Each free-running front wheel of a rail trolley turns on a short fixed axle that stands out from a leg.

Distances run outward from the inner face of a steel block behind the leg.
- The block is 12 mm thick, with an M12 thread.
- Next come the leg, to 42 mm, with a 14 mm hole, and a steel plate, to 45 mm, with a 12.2 mm hole.
- The wheel's two 20 × 42 × 12 mm bearings and the 48 mm spacer between them fill 64.5 to 136.5 mm. Their inner rings must be clamped endwise.
- A 5 mm washer and an M12 lock nut, 14.4 mm high, follow.
- The rail bears at 118 mm. If the machine is set down unevenly, one wheel carries 490 N.
- Rain; 40 a year.

Everything lies on one line, so the axle is turned from C45 and zinc-plated. A 12 mm shank passes plate and leg into the block's thread. A 26 mm collar, from 45 to 64.5 mm, is drawn up against the plate and also sets the wheel's distance. Two flats, 22 mm apart, take the spanner.

The journal is 19.99 mm over the zinc, an easy fit, because the inner rings are clamped. A coat of 5 to 8 µm adds 0.010 to 0.016 mm to the diameter, so the journal is turned to 19.975 mm first. It stops at 133 mm, 3.5 mm short of the bearing stack, so the nut presses on the rings and not on a shoulder. A 9.4 mm relief groove ends the outer M12 thread, which runs to 159 mm. The lock nut's top lies at 155.9 mm and the axle's last millimetre is chamfer, so 2.1 mm of full thread, just over one turn, stands out of the nut. On an axle of 156 mm, full thread would end 0.9 mm inside the nut's nylon ring. The model below shows the plated axle, so its journal is 19.99 mm, not the 19.975 mm to be turned before plating.

At the collar's face the load gives 490 × 73 = 36 N m. Even if the 12 mm shank took all of it, the stress would be 211 MPa, below C45's yield of about 340. The journal sees 33 MPa.

CAD program (CadQuery, mm):

```python
"""Stub axle."""

import cadquery as cq

SIDES = {-1: "left", 1: "right"}
GAUGE = 1067
HALF = 15
SIDE_X = 475
INNER_X, OUTER_X = SIDE_X - HALF, SIDE_X + HALF
FLANGE_W = 16
SIDE_PLAY = 10
WHEEL_X = (GAUGE - SIDE_PLAY) / 2 - FLANGE_W
WHEEL_BEARING, WHEEL_SPACER_L = (20, 42, 12), 48  # 6004
EAR_T = 12
CHEEK_T = 3
AXLE_X = INNER_X - EAR_T
AXLE_FLATS = 22

SLIP = 0.01  # g6 journals: the inner rings are clamped endwise. This is over the zinc: turn to 19.975 before plating
HUB_END = 2 * WHEEL_BEARING[2] + WHEEL_SPACER_L
COLLAR = (OUTER_X + CHEEK_T - AXLE_X, WHEEL_X - AXLE_X)
JOURNAL_END = COLLAR[1] + HUB_END - 3.5
AXLE_RELIEF = (9.4, JOURNAL_END, JOURNAL_END + 3)
AXLE_END = JOURNAL_END + 26  # a full turn of thread stands out of the lock nut

THREAD_R = 12 / 2
COLLAR_R = 26 / 2
JOURNAL_R = (WHEEL_BEARING[0] - SLIP) / 2
RELIEF_R = AXLE_RELIEF[0] / 2  # the groove in which a thread ends
LEAD = 1

# The turned contour (r, z)
STUB_AXLE = [
    (0, 0),
    (THREAD_R - LEAD, 0),
    (THREAD_R, LEAD),
    (THREAD_R, COLLAR[0]),
    (COLLAR_R - LEAD, COLLAR[0]),
    (COLLAR_R, COLLAR[0] + LEAD),
    (COLLAR_R, COLLAR[1] - LEAD),
    (COLLAR_R - LEAD, COLLAR[1]),
    (JOURNAL_R, COLLAR[1]),
    (JOURNAL_R, JOURNAL_END - LEAD),
    (JOURNAL_R - LEAD, JOURNAL_END),
    (RELIEF_R, AXLE_RELIEF[1]),
    (RELIEF_R, AXLE_RELIEF[2]),
    (THREAD_R, AXLE_RELIEF[2]),
    (THREAD_R, AXLE_END - LEAD),
    (THREAD_R - LEAD, AXLE_END),
    (0, AXLE_END),
]

piece = cq.Workplane("XZ").polyline(STUB_AXLE).close().revolve(360, (0, 0), (0, 1))

# Spanner flats on the collar
flats = (
    cq.Workplane("XY", origin=(0, 0, COLLAR[0] + 4))
    .pushPoints([(s * (AXLE_FLATS / 2 + 5), 0) for s in SIDES])
    .rect(10, 30)
    .extrude(COLLAR[1] - COLLAR[0] - 8)
)

result = piece.cut(flats)
```
